A small computer board on a laboratory rig sits in an open-sided case: a base plate, four pillars and this top. Positions are from the centre of the base plate, which is 96 × 66 mm.

- Pillars: M2.5 threads at x = −39 and 19 mm, y = ±24.5 mm. Their tops stand 18 mm above the board.
- The tallest socket on the board is 16 mm high.
- A pin header, 8.5 mm high, runs from x = −35.5 to 15.5 mm at y = 22 to 27 mm. Wires must plug in from above at x = −29 to −9 mm with the top in place.
- Staff want to see the board's lamps.
- It protects against fingers and dropped screws, and bears no load.
- Five a year.

Staff must see the lamps, so the top is clear acrylic. At five a year it is cut by laser from 3 mm sheet, with no further work. It has the base plate's outline, 96 × 66 mm with 4 mm corners, and so covers the board except at the header. Four 2.9 mm holes take the M2.5 screws.

The wires need an opening over the header. A notch from the long edge runs in to y = 20 mm, 2 mm past the header's inner side, and from x = −34 to 14 mm. It is open at the edge, so the top can be taken off without unplugging anything.

The notch is a little shorter than the header on purpose. It leaves 3.5 mm of acrylic beside each of the two nearest screw holes, where a longer one would thin a brittle corner. The cost is that the header's end pins are covered, and none of the wires uses those.

CAD program (FreeCAD, mm):

```python
"""Case lid. It stops short of the pin header, so that wires can be plugged in."""

import FreeCAD as App
import Part
from FreeCAD import Vector

CLEAR = {2.5: 2.9, 3: 3.4, 4: 4.5, 5: 5.5, 6: 6.6, 8: 9, 10: 11, 12: 12.5}
CASE_SIZE = (96, 66)
CASE_T = 3
PI_HOLES = [(x, y) for x in (-39, 19) for y in (-24.5, 24.5)]  # Raspberry Pi pattern, 58 x 49


def through(shape, points, d):
    holes = [Part.makeCylinder(d / 2, CASE_T + 2, Vector(x, y, -1)) for x, y in points]
    return shape.cut(holes)


def flat(width, depth, radius, centre=(0, 0)):
    corner = Vector(centre[0] - width / 2, centre[1] - depth / 2, 0)
    box = Part.makeBox(width, depth, CASE_T, corner)
    upright = [e for e in box.Edges if e.BoundBox.ZLength > CASE_T / 2]
    return box.makeFillet(radius, upright)


def make_case_plate():
    return through(flat(*CASE_SIZE, 4), PI_HOLES, CLEAR[2.5])


part = make_case_plate()
part = part.cut(flat(48, 26, 2, centre=(-10, CASE_SIZE[1] / 2)))

result = part.removeSplitter()
Part.show(result)
```
